This link carries a right hip drive's torque from its output shaft to a hinge on the thigh linkage.

- Datum: hip axis and the link's seat, on a 4.76 mm stop arm that the link's screws clamp to the shaft's face; heights outward, x down the leg.
- Shaft: 20 mm pilot, 4 high; four M5 threads on a 32 mm circle; a 4 mm dowel at radius 16, opposite the leg and 6 degrees to the rear. The M5 pattern is at 45 degrees to the dowel's line.
- Hinge: axis fore and aft at x = 80, 24 forward, height 11.7. An 8 mm pin grips 40 mm outside. The next link is 26 wide over its bushes, 19 thick, and stops against a flat 8 mm from the axis.
- Housing: deck at height 2.7 with a 44 mm hole. A motor dome of 65 mm radius, centred 95.3 behind the hip, stands 22 above it.
- Keep 25 mm free for a finger between neck and dome at both stops. At the rear stop x stands 61.5 degrees from the line to the dome's centre, with the dome behind the link; at the front stop 133.5 degrees, with the dome on the link's forward side.
- Load: 39 N m, as up to 190 N fore and aft, 178 mm inboard of the link.
- 100 a year. Sweat.

The inboard load twists the link: 190 N × 0.178 m = 34 N m. In a neck of 24 × 8 mm that is 83 MPa of shear. The force also acts 39 / 190 = 0.205 m down the leg, 183 mm beyond the neck's root, and bends it there with 35 N m, or 45 MPa. The twist peaks in the middle of the broad faces and the bending at the narrow edges, so in the plain neck they equal no more than 151 MPa of tension together. 7075-T6, with a yield of about 500 MPa, leaves room for notches and hard stops. The link is milled from solid and anodised against sweat.

A neck straight down from the hub would come within 7 mm of the motor dome at the rear stop. This one runs 8 to 32 mm forward of the hip's centre, which keeps 25 mm free. Its front edge slants out from the hub, so that as much stays free at the front stop. A 42 mm boss drops through the housing's hole, and the rest of the link runs 1 mm above the deck.

The fork is 40 mm wide and 16 high, with a 26.2 mm gap. Its flat floor stops the next link. The pilot centres the hub, so the dowel's hole is a radial slot that only sets the angle. The M5 heads sink into 9.5 mm recesses, below the surface.

The part in OpenSCAD (millimetres):

```openscad
/* Right upper link. z = 0 lies 38.26 below the link's seat on the stop arm, which is boss_z; link_seat is where the screws' heads sit. It is mirrored from the left link, so +y is forward in the result. */

$fn = 96;
eps = 0.01;

upper_length = 80;
link_offset = 24;
link_turn = 6;
thick_plate = 4.76;
lead_in = 0.3;
clearance = 5.5; // M5

function polar(r, angle) = r * [cos(angle), sin(angle)];
function bolt_circle(d, count, first = 0) = [for (k = [0:count - 1]) polar(d / 2, first + 360 * k / count)];

seal_bore = 42;
link_pilot = 20;
shaft_face = 33.5;
link_z = 42;
link_top = 50;
boss_z = shaft_face + thick_plate; // the stop arm lies between the shaft's face and the link's boss
link_seat = 43.5;
link_recess = 9.5;
dowel_hole = 4.03;
dowel_slot = 5;
hub_r = 23.5;
bar_width = 24;
fork_width = 40;
fork_gap = 26.2;
fork_r = 8;
hinge_z = link_z + fork_r; // the fork lies wholly outside the case's deck
fork_web = 5;
lug_round = 6;
neck_back = 8; // forward of the hub, so that 25 stay free for a finger at both stops
neck_start = 20;
neck_end = 46;
hub_blend = 12;
pin_d = 8;

assist_top = boss_z + 4;
crank_x = upper_length - fork_r - fork_web;
hub_bolts = bolt_circle(32, 4, 45 + link_turn);
hub_dowel = polar(-16, link_turn);
tip = upper_length + fork_r;
front = neck_back + bar_width;

// arc that rounds the outer corner b of a clockwise outline a, b, c
function round_corner(a, b, c, r, steps = 12) =
    let (
        h1 = atan2(b.y - a.y, b.x - a.x),
        h2 = atan2(c.y - b.y, c.x - b.x),
        centre = b - polar(r / cos((h1 - h2) / 2), (h1 + h2) / 2 + 90)
    )
    [for (i = [0:steps]) centre + polar(r, h1 + (h2 - h1) * i / steps + 90)];

module posts(spots, d, z0, z1) {
    for (p = spots)
        translate([p.x, p.y, z0])
            cylinder(d = d, h = z1 - z0);
}

module outline() {
    rear_edge = [[0, neck_back], [neck_end, neck_back], [crank_x, link_offset - fork_width / 2], [tip, link_offset - fork_width / 2]];
    front_edge = [[0, front - neck_start], [neck_start, front], [neck_end, front], [crank_x, link_offset + fork_width / 2], [tip, link_offset + fork_width / 2]];

    // inner corners
    offset(r = -hub_blend) offset(delta = hub_blend) {
        circle(hub_r);
        polygon(concat(
            [front_edge[0]],
            round_corner(front_edge[0], front_edge[1], front_edge[2], hub_blend),
            [front_edge[2]],
            round_corner(front_edge[2], front_edge[3], front_edge[4], hub_blend),
            [front_edge[4], rear_edge[3]],
            round_corner(rear_edge[3], rear_edge[2], rear_edge[1], hub_blend),
            [rear_edge[1], rear_edge[0]]
        ));
    }
}

// x and z of the low bar and the taller fork with its rounded lugs
module side_profile() {
    translate([-hub_r - 5, link_z])
        square([crank_x + hub_r + 6, link_top - link_z]);
    hull() {
        translate([crank_x, link_z])
            square([1, 2 * fork_r]);
        for (z = [link_z + lug_round, link_z + 2 * fork_r - lug_round])
            translate([tip - lug_round, z])
                circle(lug_round);
    }
}

module body() {
    intersection() {
        translate([0, 0, link_z - 1])
            linear_extrude(2 * fork_r + 2)
                outline();
        translate([0, 60, 0])
            rotate([90, 0, 0])
                linear_extrude(120)
                    side_profile();
    }
    posts([[0, 0]], seal_bore, boss_z, link_z + 0.5);
}

module dowel_slot_profile() {
    hull()
        for (side = [-1, 1])
            translate([side * (dowel_slot - dowel_hole) / 2, 0])
                circle(d = dowel_hole);
}

module fork_holes(x, y, z) {
    translate([x, y, z])
        rotate([90, 0, 0])
            cylinder(d = pin_d, h = fork_width + 2, center = true);
}

// Under peak torque, with the hinges fully inward, it bears 185 MPa.
module upper_link() {
    difference() {
        body();

        translate([upper_length - fork_r, link_offset - fork_gap / 2, hinge_z - 15])
            cube([30, fork_gap, 30]);

        posts([[0, 0]], link_pilot, boss_z - eps, assist_top + 0.5);
        translate([0, 0, boss_z - eps])
            cylinder(r1 = link_pilot / 2 + lead_in + eps, r2 = link_pilot / 2, h = lead_in + eps);

        posts(hub_bolts, clearance, boss_z - eps, link_seat + eps);
        posts(hub_bolts, link_recess, link_seat, link_top + eps);

        // the pilot centres the link, the dowel only clocks it
        translate([hub_dowel.x, hub_dowel.y, boss_z - eps])
            rotate([0, 0, link_turn])
                linear_extrude(assist_top - boss_z + eps)
                    dowel_slot_profile();

        fork_holes(upper_length, link_offset, hinge_z);
    }
}

upper_link();
```
